- Electrode under a robotic mower that feels grass by its capacitance. It must be insulated from wet blades of grass, yet make contact with a circuit board.
- Datum: the underside of the mower's plastic floor, 56 mm above the ground.
- Passage through the floor: 7.2 mm bore, ending at the board's seat 6 mm above the datum.
- Board: 1.6 mm thick, fixed by an M4 x 8 screw from above.
- Seal: rubber ring under the floor, 16 mm outside, 7 mm bore, 4 mm thick when free.
- Grass is cut to 34 to 40 mm above the ground, and the tip must reach into it.
- A root may stop the whole mower on one probe: 80 N sideways at the tip.
- Six in each mower, 18,000 a year.

This is a plain round piece, so it is turned from 6061 bar. Anodising insulates the outside. The thread and the top face stay bare, to touch board and screw.

The tip hangs 29 mm below the floor. That is 27 mm above the ground, and 7 mm into the shortest cut grass. The sensing body is 11.1 mm across.

Its shoulder lies 3.3 mm under the floor, so that the screw squeezes the 4 mm seal by 0.7 mm. A 7 mm stem fills the passage and ends level with the board's seat, so board and probe clamp the floor between them.

The weakest section is the stem at the floor, where the M4 thread hollows it. There 80 N × 29 mm gives 77 MPa, about a third of the yield strength. The thread is 8 mm deep, and the screw uses 6.4 mm of it.

The part in CadQuery (millimetres):

```python
"""Grass probe, tip down. z counts up from the ground; the floor's underside, the brief's datum, is at z = 56."""

import cadquery as cq

PROBE_D = 11.1
PROBE_BOTTOM = 27
PROBE_SHOULDER = 52.7
PROBE_STEM_D = 7
PROBE_TOP = 62
PROBE_TAP = 8

r, stem, top, tap = PROBE_D / 2, PROBE_STEM_D / 2, PROBE_TOP, PROBE_TOP - PROBE_TAP
probe = (
    cq.Workplane("XZ")
    .polyline([
        (0, PROBE_BOTTOM), (r - 1, PROBE_BOTTOM), (r, PROBE_BOTTOM + 1), (r, PROBE_SHOULDER), (stem, PROBE_SHOULDER), (stem, top - 0.3), (stem - 0.3, top),
        (2, top), (2, tap), (1.65, tap), (1.65, tap - 2.5), (0, tap - 3.1)])  # M4
    .close()
    .revolve(360, (0, 0, 0), (0, 1, 0))
)

result = probe
```
